- Four of these hang a plastic payload box under a drone's deck, two at each end.
- Datum: the line where the deck's underside (z = 0) meets the box's end wall (y = 0); -y points away from the box, and x = 0 is the hanger's middle.
- Box: polyethylene, 2.5 mm thick, with a 4.5 mm hole for an M4 bolt at z = -24.
- Deck: an M3 nut fixed in it at y = -11. The deck reaches 21 mm beyond the box. The screw's head, 5.7 mm across, must be reached from below.
- Load: box and payload weigh about 3.5 kg; at 3 g each hanger takes 26 N.
- Outdoors, with vibration from the rotors.
- 80 a year.

An angle does this job: a foot under the deck and a plate on the box. Both are 4 mm thick and 28 mm wide at the corner.

The plate reaches 46 mm down and tapers to 6 mm. It spreads the bolt's grip over the soft polyethylene. The foot is 17 mm deep and stays under the deck.

With 26 N at the screw, 7 mm from the plate, the foot bends at 26 x 7 / 66 mm³, under 3 MPa. Strength is no issue in PA12. Two ribs, 2.5 mm thick, stiffen the corner against vibration. They leave 11.5 mm between them, so that the screw's head and a driver pass between them.

I sinter the hangers. Bent sheet would do as well, but without the ribs.

The part in CadQuery (millimetres):

```python
"""Box hanger. Its plate lies on the box's end at y = 0, its foot under the deck at z = 0."""

import cadquery as cq

M3_CLEAR = 3.4
M4_CLEAR = 4.5
BOX_L = 250
HANGER_TOP = 28
HANGER_DROP = 46
HANGER_T = 4
HANGER_FOOT = 17
HANGER_BOLT_Z, HANGER_SCREW_Y = -24, BOX_L / 2 + 11

hanger = (
    cq.Workplane("XZ")
    .polyline([(-HANGER_TOP / 2, 0), (-HANGER_TOP / 2, -HANGER_T), (-3, -HANGER_DROP), (3, -HANGER_DROP), (HANGER_TOP / 2, -HANGER_T), (HANGER_TOP / 2, 0)])
    .close()
    .moveTo(0, HANGER_BOLT_Z)
    .circle(M4_CLEAR / 2)
    .extrude(HANGER_T)
    .faces("<Z")
    .edges("|Y")
    .fillet(2.5)
)

foot = cq.Workplane("XY", origin=(0, -HANGER_FOOT, -HANGER_T)).box(
    HANGER_TOP, HANGER_FOOT, HANGER_T, centered=(True, False, False)
)
hanger = hanger.union(foot)

for x in (-7, 7):
    rib = (
        cq.Workplane("YZ", origin=(x, 0, 0))
        .polyline([(-HANGER_FOOT, -HANGER_T), (-HANGER_T, -18), (-HANGER_T, -HANGER_T)])
        .close()
        .extrude(1.25, both=True)
    )
    hanger = hanger.union(rib)

screw_hole = (
    cq.Workplane("XY", origin=(0, BOX_L / 2 - HANGER_SCREW_Y, 0))
    .circle(M3_CLEAR / 2)
    .extrude(-HANGER_T)
)

result = hanger.cut(screw_hole)
```
